Two of these side plates, 25 apart, form a link between a crank and a moving platform. Datum: the lower eye's centre, with x toward the upper eye at x = 460.

- At each eye a bush with a spigot of 19.04, 2.8 long, is pressed in. It carries a 16 mm bolt and a rod end 42 across.
- The distance between eyes sets the platform's geometry and must be the same on every piece.
- A web 3 thick follows the part's middle line. It has eight tabs 10 long, the first 110 along that line from the lower eye, then every 40.
- M5 screws with spacer sleeves hold the pair together.
- With the crank parked, screw heads stand 19 to the inner side of the line between the eyes at x = 230. Keep 40 clear of them. The outer side is free.
- The link carries 2.0 kN, push and pull.
- 480 a year.

A straight plate wide enough for the eyes would run into the parked crank's screw heads, so the plate bows outward by 57 mm. At x = 230 its inner edge then passes about 50 mm clear.

The bow costs bending: 2.0 kN × 54 mm = 108 N m near the third screw hole, shared by two plates. At a width of 44 and a thickness of 3 that makes about 80 MPa with the direct force, against 235 for S235. The width also covers the rod end's eye of 42.

The plates are laser cut. Slots of 10.6 × 3.6 leave the web's tabs 0.3 mm all round. Four 5.5 mm holes lie 12 mm off the middle line, on alternate sides, to miss the slots.

The 19 mm seats are reamed in one jig, which fixes the length of 460 and gives the bushes their press fit. Paint under the bolts would creep and lose the clamp, so those faces are masked.

The part in build123d (millimetres):

```python
"""Link cheek."""

from math import atan2, cos, degrees, hypot, radians, sin, tan
from build123d import *

CLEAR = {3: 3.4, 4: 4.5, 5: 5.5, 6: 6.6, 8: 9, 12: 13.5}  # clearance holes, by thread
EYE_SEAT = 19
LINK_L, LINK_W, LINK_KNEE, LINK_BEND = 460, 44, (283, 71), 280
CHEEK_T, WEB_T = 3, 3
TAB_FIRST = 110
TAB_PITCH = 40
TAB_COUNT = 8
TAB_L = 10
TAB_PLAY = 0.3
TABS = [TAB_FIRST + i * TAB_PITCH for i in range(TAB_COUNT)]
LINK_BOLTS = [(110, -12), (222, 12), (310, -12), (363, 12)]  # along the bow, outward of it


def turned(point, angle):
    """A point of the plane, turned about the origin."""
    c, s = cos(radians(angle)), sin(radians(angle))
    return point[0] * c - point[1] * s, point[0] * s + point[1] * c


def both(values):
    return [sign * v for sign in (-1, 1) for v in values]


BOW_RISE, BOW_FALL = atan2(LINK_KNEE[1], LINK_KNEE[0]), atan2(LINK_KNEE[1], LINK_L - LINK_KNEE[0])
BOW_TURN = BOW_RISE + BOW_FALL
BOW_START = hypot(*LINK_KNEE) - LINK_BEND * tan(BOW_TURN / 2)
BOW_END = BOW_START + LINK_BEND * BOW_TURN
BOW_L = BOW_END + hypot(LINK_L - LINK_KNEE[0], LINK_KNEE[1]) - LINK_BEND * tan(BOW_TURN / 2)


def on_bow(along, out=0):
    """A point of the link, by its distance along the bowed middle line and outward of it."""
    on_arc = max(BOW_START, min(BOW_END, along))
    centre = turned((BOW_START, -LINK_BEND), degrees(BOW_RISE))
    x, y = turned((along - on_arc, LINK_BEND + out), degrees(BOW_RISE - (on_arc - BOW_START) / LINK_BEND))
    return centre[0] + x, centre[1] + y


def bow_strip(start, end, width, round_ends=False):
    """A strip that follows the middle line."""
    knots = [start, *[k for k in (BOW_START, BOW_END) if start < k < end], end]
    with BuildSketch() as strip:
        with BuildLine():
            for out in both([width / 2]):
                for a, b in zip(knots, knots[1:]):
                    if BOW_START < (a + b) / 2 < BOW_END:
                        ThreePointArc(on_bow(a, out), on_bow((a + b) / 2, out), on_bow(b, out))
                    else:
                        Line(on_bow(a, out), on_bow(b, out))
            for at, beyond in ((start, -width / 2), (end, width / 2)):
                if round_ends:
                    ThreePointArc(on_bow(at, -width / 2), on_bow(at + beyond), on_bow(at, width / 2))
                else:
                    Line(on_bow(at, -width / 2), on_bow(at, width / 2))
        make_face()
    return strip.sketch


with BuildPart() as cheek:
    extrude(bow_strip(0, BOW_L, LINK_W, round_ends=True), CHEEK_T, dir=(0, 0, 1))
    for at in TABS:
        extrude(bow_strip(at - TAB_L / 2 - TAB_PLAY, at + TAB_L / 2 + TAB_PLAY, WEB_T + 2 * TAB_PLAY), CHEEK_T, dir=(0, 0, 1), mode=Mode.SUBTRACT)
    with Locations((0, 0), (LINK_L, 0)):
        Hole(EYE_SEAT / 2)
    with Locations(*[on_bow(*bolt) for bolt in LINK_BOLTS]):
        Hole(CLEAR[5] / 2)

result = cheek.part
```
